A cylinder helps a robot's arm upward, and an overhung pin holds it at either end. With 300 robots a year we need 600 pins.

Zero is the lug's front face. The lug is cast aluminium, 55 mm thick, with a 50 mm bore, chamfered 1 mm at the front, and a recess in its back, 80 mm wide and 9 mm deep. The cylinder's eye is 70 mm wide and begins 15 mm in front. Its bearings have 50 mm bores; the outer one ends at 76 mm, and a loose ring on the inner one ends at 10 mm and needs something to rest on. A nut M50 × 1.5, 14 mm thick, sets the bearings.

The pull is 21.6 kN at the eye's middle, and it swings with every stroke. The seat in the aluminium must not open or work loose.

The pull acts 15 + 35 = 50 mm from the lug, so the joint sees 1,080 N m on every stroke. A press fit alone would gape at the mouth of an aluminium bore. I clamp the pin across the lug instead.

A collar of 88 × 10 mm lies on the front face and also supports the bearing ring. An M20 thread, 36 mm deep in the rear end, takes a bolt that pulls from the recess, through a steel disc on its floor. The bolt is class 10.9, as an 8.8 would yield at about 162 kN. The pin ends 2 mm short of the recess floor, so the bolt really draws the collar down. At 170 kN the collar presses with about 43 MPa, while the load's moment lifts one edge by about 18, so the joint stays shut.

In front of the collar the lever is 40 mm: 864 N m, about 70 MPa in 50 mm. A 1.5 mm fillet eases that corner. Tempered 42CrMo4, turned and ground, suits both the thread and the seats.

The part in FreeCAD (millimetres):

```python
"""Balancer pin."""

import FreeCAD as App
import Part
from FreeCAD import Vector

PRESS = 0.05
PIN_D = 50
PIN_PITCH = 1.5
RECESS = 9
EYE_GAP = 5
LUG_W = 55
NUT_W = 14
EYE_W = 70
COLLAR = {"d": 88, "t": 10, "screw": 20}  # a balancer pin is clamped across its lug, between its collar and a disc


def lathe(profile):
    """The turned shape; a third number is a shoulder's fillet."""
    points = [Vector(p[0], 0, p[1]) for p in profile]
    face = Part.Face(Part.makePolygon(points + points[:1]))
    shape = face.revolve(Vector(0, 0, 0), Vector(0, 0, 1), 360)
    for x, z, fillet in (p for p in profile if len(p) > 2):
        edges = [e for e in shape.Edges if isinstance(e.Curve, Part.Circle)
                 and abs(e.Curve.Radius - x) < 1e-4 and abs(e.Curve.Center.z - z) < 1e-4]
        shape = shape.makeFillet(fillet, edges)
    return shape


def stud(d, shoulder, length, pitch):
    """A threaded end with its relief and chamfer, from the shoulder outward."""
    r = d / 2
    root, relief = round(r - 0.75 * pitch, 1), shoulder + 2 * pitch
    return [(root, shoulder), (root, relief), (r, relief), (r, shoulder + length - pitch), (r - pitch, shoulder + length)]


r, collar, seat = PIN_D / 2, COLLAR["d"] / 2, RECESS + 2 - LUG_W
tail = PIN_D, COLLAR["t"] + EYE_GAP + EYE_W - RECESS - 4, NUT_W + 2 * PIN_PITCH + 4, PIN_PITCH
pin = lathe([(0, seat), (r - 1, seat), (r + PRESS / 2, seat + 3), (r + PRESS / 2, 0), (collar, 0),
             (collar, COLLAR["t"] - 1), (collar - 1, COLLAR["t"]), (r, COLLAR["t"], 1.5), (r, tail[1]),
             *stud(*tail), (0, tail[1] + tail[2])])
pin = pin.cut(Part.makeCylinder(COLLAR["screw"] / 2, 36, Vector(0, 0, seat)))

result = pin
Part.show(result)
```
